The top fin of a cooler needs a marking that also covers three pipe openings. The fin's flat area is 26 x 72.4 mm. Measured from its centre, with x along the short side, the openings lie within x −4.8 to 5.5 mm and reach y ±32.3; the pipe tips in them end 0.2 mm below the surface. The fin runs warm, up to about 80 °C, in a steady draught, and height above it is scarce. We use 40,000 a year.

A film is enough, since the pipe tips end below the surface and nothing pushes up from beneath. Polyester, 0.1 mm thick with an adhesive back, stands the warmth and adds next to nothing to the height.

The label is 25 x 67 mm. That covers the openings with 1.2 mm to spare at each end and far more at the sides, where most of the adhesive grips. It stays 0.5 mm inside the fin's long edges and 2.7 mm inside the short ones, so a slightly crooked label doesn't hang over into the air stream.

Corners of 2 mm radius are less easily lifted by a finger or the draught than sharp ones. The outline is a plain rounded rectangle, cut on a steel-rule die.

The model, in FreeCAD:

```python
"""Label."""

import FreeCAD as App
import Part
from FreeCAD import Vector

LABEL_L, LABEL_W, LABEL_T, LABEL_R = 25, 67, 0.1, 2
length = LABEL_L
width = LABEL_W
radius = LABEL_R
thickness = LABEL_T

label = Part.makeBox(length, width, thickness, Vector(-length / 2, -width / 2, 0))
vertical_edges = [
    e for e in label.Edges
    if abs(e.Vertexes[0].Z - e.Vertexes[1].Z) > thickness / 2
]
result = label.makeFillet(radius, vertical_edges)

Part.show(result)
```
